On top of a teaching robot, a power switch and a charging socket need a raised mount that students can reach. Datum: midway between the two front posts, y to the rear, in mm.

- Four posts, tapped M3 and 5.5 across flats, stand at (±26, 0) and (±18, 24.8).
- The toggle switch goes at (-19, 12.5). It has an M6 x 0.75 bush with nuts above and below.
- The charging socket goes at (16, 12.5). Its M8 x 0.75 thread stands 4.9 above its shoulder, and must also take a 0.5 washer and a 2 high nut.
- A hand pushes the charging plug in with up to 30 N.
- It is handled daily, indoors.

The charging socket sets the thickness. Of its 4.9 mm of thread, nut and washer take 2.5 mm, so at most 2.4 mm is left. I take 2 mm aluminium 5052-H32.

That is also strong enough. Counting only the front posts' 52 mm span, a 30 N push gives at most 390 N mm. On the weakest line, through the socket hole and a rear post hole, 21.9 mm of width remains, so the stress is at most 390 / 14.6 mm³ = 27 MPa.

The plate is flat, laser-cut and powder coated in black. It measures 62 x 33 mm, which puts its edges 4 to 5 mm outside the front posts' centres and 4.2 mm behind the rear ones. The corners are rounded to 1.5 mm for the hands that use it. The bush holes are 6.4 and 8.4 mm and the post holes 3.4 mm, all with room for the coat.

The rear edge has a wide notch with slanted sides, and a 22 x 2.5 mm slot lies near the front.

The model, in build123d:

```python
"""Switch panel. Its underside lies on z = 0, and the brief's datum, midway between the front posts, is at (0, 57.5) here."""

from build123d import *

CAP_SCREW_Y = 82.3
M3_CLEAR = 3.4
BUSH_PLAY = 0.4
TOP_ROW = (18, 7)
PANEL_T, PANEL_W, PANEL_FRONT, PANEL_REAR, PANEL_R = 2, 62, 53.5, 86.5, 1.5
NOTCH_MOUTH, NOTCH_FLOOR, NOTCH_DEPTH = 28, 15, 7
PANEL_SLOT_Y, PANEL_SLOT = 61.8, (22, 2.5)
FRONT_POSTS = [(side * 26, 57.5) for side in (1, -1)]
REAR_POSTS = [(side * TOP_ROW[0], CAP_SCREW_Y) for side in (1, -1)]
SWITCH_AT, JACK_AT = (-19, 70), (16, 70)
SWITCH_THREAD = 6
JACK_THREAD = 8

with BuildPart() as panel:
    with BuildSketch() as outline:
        half = [(PANEL_W / 2, PANEL_FRONT), (PANEL_W / 2, PANEL_REAR), (NOTCH_MOUTH / 2, PANEL_REAR), (NOTCH_FLOOR / 2, PANEL_REAR - NOTCH_DEPTH)]
        Polygon(*half, *[(-x, y) for x, y in reversed(half)], align=None)
        fillet(outline.vertices(), PANEL_R)
        with Locations((0, PANEL_SLOT_Y)):
            SlotOverall(*PANEL_SLOT, mode=Mode.SUBTRACT)
    extrude(amount=PANEL_T)
    with Locations(*FRONT_POSTS, *REAR_POSTS):
        Hole(M3_CLEAR / 2)
    for at, thread in ((SWITCH_AT, SWITCH_THREAD), (JACK_AT, JACK_THREAD)):
        with Locations(at):
            Hole((thread + BUSH_PLAY) / 2)

result = panel.part
```
